The magazine of our stone-sorting robot is a vertical tube that children fill from the top. It must hold at least 25 Go stones, each 19 mm across, 5.3 mm thick and domed on both faces, and let them sink by their own weight without slipping over one another. Pupils want to see the colours waiting.

Its foot stands 6.6 mm above the deck. While it is being filled, the lowest stone lies 5.1 mm above the deck. A ring made for a 25 mm outside diameter grips it from 30 to 35 mm above the deck. The deck is 58.4 mm above the table, and the whole robot may be 250 mm high. Expect a 5 N sideways push at the top.

Clear acrylic tube is a stock item, so this part is a length of 25 mm tube, sawn and faced square.

The wall is 2.5 mm for the sake of the bore: 20 mm leaves 0.5 mm round a stone. A 2 mm wall would leave 1 mm, and domed stones could settle further off centre.

Twenty-five stones need 133 mm. At 152 mm long, with the foot 6.6 mm up, the tube takes 28 (148 mm) below its rim, and its top is 217 mm above the table.

Strength isn't the issue. A 5 N push acts about 124 mm above the ring, and 620 N mm on a 906 mm³ section is 0.7 MPa.

Both ends have 0.4 mm chamfers inside and out so that no stone catches on an edge, and they are polished.

The part in CadQuery (millimetres):

```python
"""Tube."""

import cadquery as cq

TUBE_D, TUBE_WALL, TUBE_L, TUBE_CHAMFER = 25, 2.5, 152, 0.4  # the next thicker stock wall: in a bore of 21 the last stones slip over each other

result = (
    cq.Workplane("XY")
    .circle(TUBE_D / 2)
    .circle(TUBE_D / 2 - TUBE_WALL)
    .extrude(TUBE_L)
    .edges("%CIRCLE")
    .chamfer(TUBE_CHAMFER)
)
```
